The thumb of a robotic hand is bent by a bronze nut on an upright screw. A flat shoe on the nut slides up and down and keeps it from turning. This part closes the end of the thumb's housing and is the outer track for that shoe.

- Heights are from the bottom of the motor plate. The plate's end reaches from 0 to 3 mm and the housing's end face from 3 to 30.5 mm; both are 24 mm wide and must lie against the part.
- The housing is open over the middle 15.6 mm. The plate's end is notched over the middle 15.2 mm, 2.3 mm deep, to let the shoe pass. M1.6 threads are 9.9 mm to either side, at 15 and 26 mm.
- The shoe is 12 mm wide and sweeps from 0.5 to 30.1 mm.
- The shoe presses outward with 100 N, 200 N at peak.
- The outside should be smooth. Five a year.

More than a lid, this is a guide that a bronze shoe rubs on, so aluminium would wear. I take 304 stainless sheet, which is flat as rolled and needs only laser cutting and four countersinks.

The plate is 24 × 30.5 mm. It covers the shoe's whole sweep and reaches down over the end of the motor plate, which is pushed against it at assembly and so sets the width of the track.

Thickness follows from bending between the screws, 19.8 mm apart. With 100 N spread over the 12 mm shoe the moment is 50 × (9.9 − 3) = 345 N mm. A strip 10 mm high and 1.5 mm thick has 3.75 mm³, so the stress is 92 MPa, and 184 MPa at peak, still under the yield of about 210 MPa. At 1 mm the peak would pass it.

The countersinks keep the outside smooth. An M1.6 countersunk head is 3 mm across and up to 0.96 mm high, and has a short rim above its cone, so in a countersink 3 mm across and 0.6 mm deep it would stand about 0.25 mm proud. I make the countersinks 3.6 mm across and 0.9 mm deep, which brings the heads flush and leaves 0.3 mm to the cover's sides.

The part in CadQuery (millimetres):

```python
"""Thumb cover, lying flat. Heights run along y, with the bottom of the motor plate at y = -17; the shoe rubs on the face at z = 0."""

import cadquery as cq

HOUSING_W = 24
HOUSING_LOW = 13.5
THUMB_MOTOR_Z = -17
THUMB_COVER_SCREWS = [(y, z) for y in (-9.9, 9.9) for z in (-2, 9)]
THUMB_COVER_SUNK = 3.6  # wider than the 3 mm head, so that the rim above its cone lies flush too
COVER_T = 1.5
CLEAR = {1.6: 1.8, 2: 2.4, 2.5: 2.9, 3: 3.4, 4: 4.5}

cover = (
    cq.Workplane("XY", origin=(0, THUMB_MOTOR_Z, 0))
    .box(HOUSING_W, HOUSING_LOW - THUMB_MOTOR_Z, COVER_T, centered=(True, False, False))
    .faces(">Z")
    .workplane(origin=(0, 0, COVER_T))
    .pushPoints(THUMB_COVER_SCREWS)
    .cskHole(CLEAR[1.6], THUMB_COVER_SUNK, 90)
)

result = cover
```
